At each end of a TV stand a short rail joins the front leg to the rear one. The buyer fits it with a cross-head screwdriver. Two a stand makes 10,000 a year.

Dimensions are from the middle of the rail's top edge, which lies against the floor panel. The legs' facing surfaces are 301 mm apart and 50 mm wide. On the centre line of each stands a connector bolt for a standard 15 mm cam, centred 30 mm from the joint, 28 mm below the datum. A 6 mm dowel projects 19 to 20 mm from the leg, 10 mm below the datum.

The panel is 101 mm above the floor, and 50 mm must stay free for a mop. A caught foot may be pushed outward, away from the rail, with 200 N at floor level. The leg is screwed to the panel as well. Only the rail's outer face is seen.

Because the buyer makes this joint, it has to pull itself tight with a screwdriver. Each end gets one cam and one dowel. The cam takes the pull when a foot is pushed outward, and the dowel stops the rail from turning about the bolt.

Both cam bores are in the face turned to the stand's middle, 12 mm deep in a 15 mm board, so the outer face stays whole. The rail is 42 mm high. That leaves 6.5 mm of board below the cam bore and 59 mm of free height above the floor.

An 8 mm bore in each end leads the bolt's head to its cam. The dowel hole above it is 6 mm across and 20 mm deep. The rail is MDF, 301 mm long, sawn, bored on its hidden face, end-bored and lacquered.

The model, in FreeCAD:

```python
"""End apron."""

import FreeCAD as App
import Part
from FreeCAD import Vector

DEPTH = 381
T = 15
LEG_T = 25
LEG_INSET = 15
APRON_H = 42
END_APRON_DOWEL, END_APRON_BOLT = 10, 28  # below the apron's top edge
CAM_D = 15
CAM_REACH = 30
DOWEL_D = 6
CAM_DEPTH = 12
SHANK_D = 8
SHANK_DEPTH = CAM_REACH - 4
DOWEL_DEPTH = 20
LEG_Y = (DEPTH - LEG_T) / 2 - LEG_INSET
END_APRON_L = 2 * LEG_Y - LEG_T


def end_bore(way, d, depth, down):
    """A bore into one end of the apron, `down` below its top edge."""
    return Part.makeCylinder(
        d / 2, depth, Vector(way * END_APRON_L / 2, 0, -down), Vector(-way, 0, 0)
    )


cam_x = END_APRON_L / 2 - CAM_REACH
cams = [
    Part.makeCylinder(
        CAM_D / 2, CAM_DEPTH, Vector(x, T / 2, -END_APRON_BOLT), Vector(0, -1, 0)
    )
    for x in (-cam_x, cam_x)
]

apron = Part.makeBox(
    END_APRON_L, T, APRON_H, Vector(-END_APRON_L / 2, -T / 2, -APRON_H)
).cut(cams)
for way in (-1, 1):
    apron = apron.cut(end_bore(way, SHANK_D, SHANK_DEPTH, END_APRON_BOLT))
    apron = apron.cut(end_bore(way, DOWEL_D, DOWEL_DEPTH, END_APRON_DOWEL))

result = apron
Part.show(result)
```
